- Closes a 16 mm assembly window in the underside of a gripper, and is what the gripper stands on when put down on a bench.
- Recess in the housing: 46.4 mm square with R5.2 corners, 2.54 mm deep, centred on the window.
- Four M3 threads in its floor, at ±18 mm both ways from the centre.
- A 20 x 1.5 mm O-ring lies in a groove in that floor, round the window, and must be pressed flat.
- Inside, a moving screw head comes down to 0.55 mm above the recess floor.
- No air pressure; grit and coolant outside. It comes off for repairs. 600 a year.

This needs to be no more than a flat plate. The inner side must stay plain, since the screw head passes 0.55 above it and the ring seals on it. The groove is already in the housing.

I cut it by laser from 3.04 mm sheet in 5052-H32. In a recess of 2.54 that leaves it 0.5 proud, so the gripper rests on the lid and the housing's own face doesn't get scratched. At 46 square with R5 corners it has 0.2 of clearance all round and drops in without fitting.

Because it is the foot, no screw head may stand out. The four 3.4 holes are countersunk to 6.8 for M3 countersunk screws, which end just below the surface and leave over 1.3 of straight hole beneath the cone. Holes and countersinks are drilled in a jig after cutting, then the plate is tumbled and anodised against the coolant.

The model, in build123d:

```python
"""Lid. z = 0 is its outer face."""

import math
from build123d import *

POINT = 140  # angle of the drills' points
BREAK = 0.3  # broken edges and mouths of holes
LID = 46  # square
LID_R = 5
LID_T = 3.04  # stock sheet
LID_SCREW_AT = 18  # from the middle, both ways
LID_HOLE = 3.4
LID_SINK_D = 6.8


def corners(x, y):
    return [(-x, -y), (x, -y), (x, y), (-x, y)]


LID_SCREWS = corners(LID_SCREW_AT, LID_SCREW_AT)
FAR = Plane((0, 0, 0), x_dir=(1, 0, 0), z_dir=(0, 0, -1))


def point_length(d):
    return d / 2 / math.tan(math.radians(POINT / 2))


def turned(outline):
    """A solid of revolution about z from (radius, z) corners."""
    with BuildPart() as solid:
        with BuildSketch(Plane.XZ):
            Polygon(*outline, align=None)
        revolve(axis=Axis.Z)
    return solid.part


def drill(face, places, *steps, mouth=BREAK, point=True):
    """Cuts a stepped hole, each step a (diameter, depth), into the piece at each place on a face."""
    r = steps[0][0] / 2
    outline, top = [(0, 0)] + [(r + mouth, 0)] * bool(mouth), mouth
    for d, depth in steps:
        outline += [(d / 2, -top), (d / 2, -depth)]
        top = depth
    outline.append((0, -top - point * point_length(steps[-1][0])))
    with Locations(face), Locations(*places):
        add(turned(outline), mode=Mode.SUBTRACT)


with BuildPart() as lid:
    with BuildSketch():
        RectangleRounded(LID, LID, LID_R)
    extrude(amount=LID_T)
    drill(FAR, LID_SCREWS, (LID_HOLE, LID_T), mouth=(LID_SINK_D - LID_HOLE) / 2, point=False)

result = lid.part
```
